Each folding arm of a spraying drone hinges between two upright cheeks, and this part sets the 26 mm gap between them, keeps them in line, and backs up the arm's spring-loaded lock; at six per aircraft that makes 900 a year. Taking the hinge axis as datum, with x outward and z up, both cheeks have a 4 mm reamed hole at (-62, -2) and a 3.4 mm hole at (-64.5, 7.5), the lock bar spans z 3 to 12 and must stop when its back face reaches x -55, and its 6 mm spring acts at z 7.5, midway between the cheeks, with up to 8.4 N. The floor is at z -10, cables pass above z 14, and spray gets in.

The width does the main job, so the block is milled from 6061-T6 and both sides are faced to 26 mm. Screwed between the cheeks, it sets their gap without shims.

One 4 mm dowel goes through block and cheeks. With the hinge pin it fixes the cheeks' angle to each other. Its hole has a 0.3 mm lead-in at both faces, because the dowel is pressed in. An M3 thread from each side, 8 mm deep, pulls the cheeks up tight.

The front face lies at x -55 and is the lock bar's stop. It runs from z -6 to 12, so it covers the bar's full height and clears the floor by 4 mm and the cables by 2 mm. A 6.5 mm pocket, 5 mm deep, seats the spring. The block is 14 mm long, which leaves 3 mm of metal between that pocket and the threads behind it. It is masked at its fits and anodised.

The part in build123d (millimetres):

```python
"""Hinge bridge. Lies on its side: x outward and y up from the hinge axis, z across from one cheek's inner face to the other's. It sets the cheeks' gap, and its dowel and the hinge pin line them up. It seats the lock's spring and stops the bar."""

from build123d import *

TAP_DRILL = {3: 2.5, 4: 3.3}
TAP_DEPTH, TAP_RUN_OUT = 8, 2  # blind M3 holes
HINGE_W = 38
CHEEK_T = 6
LEAD_IN = 0.3
LOCK_BACK = -46
LOCK_TOP = 12
LOCK_TRAVEL = 9
BRIDGE_L = 14
BRIDGE_LOW = -6
BRIDGE_DOWEL = (-62, -2)
BRIDGE_SCREW = (-64.5, 7.5)
DOWEL_D = 4
SPRING_Z = 7.5
SPRING_SEAT_D = 6.5
SPRING_IN_BRIDGE = 5
DOWN = (Align.CENTER, Align.CENTER, Align.MAX)
X = Vector(1, 0, 0)
Z = Vector(0, 0, 1)


def facing(at, way):
    """A place whose z points that way."""
    return Plane(at, z_dir=way).location


def bore(d, depth):
    Cylinder(d / 2, depth, align=DOWN, mode=Mode.SUBTRACT)


def tapped(d):
    bore(d, TAP_DEPTH)
    bore(TAP_DRILL[d], TAP_DEPTH + TAP_RUN_OUT)


def tube_seat(d, depth, lead_in=0.4):
    CounterSinkHole(d / 2, d / 2 + lead_in, depth, 90)


FORK_W = HINGE_W - 2 * CHEEK_T
BRIDGE_FACE = LOCK_BACK - LOCK_TRAVEL


def reamed(d, at, thickness):
    """Through a flat piece, with a lead-in at both faces."""
    with Locations(facing((*at, thickness), Z), facing((*at, 0), -Z)):
        tube_seat(d, thickness, LEAD_IN)


with BuildPart() as bridge:
    with BuildSketch():
        with Locations((BRIDGE_FACE, LOCK_TOP)):
            RectangleRounded(BRIDGE_L, LOCK_TOP - BRIDGE_LOW, 1.5, align=(Align.MAX, Align.MAX))
    extrude(amount=FORK_W)
    reamed(DOWEL_D, BRIDGE_DOWEL, FORK_W)
    with Locations(facing((*BRIDGE_SCREW, FORK_W), Z), facing((*BRIDGE_SCREW, 0), -Z)):
        tapped(3)
    with Locations(facing((BRIDGE_FACE, SPRING_Z, FORK_W / 2), X)):
        bore(SPRING_SEAT_D, SPRING_IN_BRIDGE)

result = bridge.part
```
